One screw pulls a tank door's cover against its seat, and also carries the cover when the door is open. Design that screw.

Datum: the flat land, 32 mm across, at the middle of the cover, to which it is welded. Going outward, a swivel block, 35 mm high, must rest at 7.5 mm. Its hole is a 21 mm bore in the outer 5 mm only; the rest is a slot, 21 mm wide and 30 mm long, in which the stud can rock. The seat must be wider than the slot. Next comes a clamp bar, bored 20.5 mm, with its top face at 105 mm when shut. On this bears a hand nut of 304 stainless, M20 x 2.5 and 37 mm long. The nut must be able to back off 15 mm with its thread fully engaged, and to follow the seal down by several millimetres. The tip must stay below 210 mm.

Pull: 7.1 kN. Block and bar slide and turn on the shank by hand, in the wet. 2,000 a year.

Stacking the heights gives 105 + 37 + 15 = 157 mm to the nut's top when backed off. I make the stud 172 mm long, which leaves a margin above that and a 1.7 mm chamfer to start the nut.

The thread covers the top 90 mm, so it begins at 82 mm, 23 mm below the nut's seat. The nut can follow the seal and never runs out of thread. Below it the shank stays plain at 20 mm where the block slides.

The pull makes 7,100 N / 245 mm² = 29 MPa in the thread. That is low for 304, but it does not stop a stainless stud from galling in a stainless nut. The thread and the nut's bearing face must run in food-grade grease.

The foot is 28 mm in diameter, so it fits the land with room for a weld round it. It tapers above 5 mm to a 26 mm seat at 7.5 mm, wider than the block's 21 mm slot, so the block rests on 2.5 mm at each long side of it. The whole stud is turned from one 304 bar, so only the foot needs welding.

The model, in CadQuery:

```python
"""Stud."""

import cadquery as cq

STUD_D = 20
STUD_L = 172
STUD_CHAMFER = 1.7
FLARE_D, FLARE_H, FLARE_EDGE, SEAT_D = 28, 7.5, 5, 26  # the foot is welded to the cover and seats the block

result = (
    cq.Workplane("XZ")
    .polyline([
        (0, 0),
        (FLARE_D / 2, 0),
        (FLARE_D / 2, FLARE_EDGE),
        (SEAT_D / 2, FLARE_H),
        (STUD_D / 2, FLARE_H),
        (STUD_D / 2, STUD_L),
        (0, STUD_L),
    ])
    .close()
    .revolve(360, (0, 0, 0), (0, 1, 0))
    .faces(">Z")
    .edges()
    .chamfer(STUD_CHAMFER)
)
```
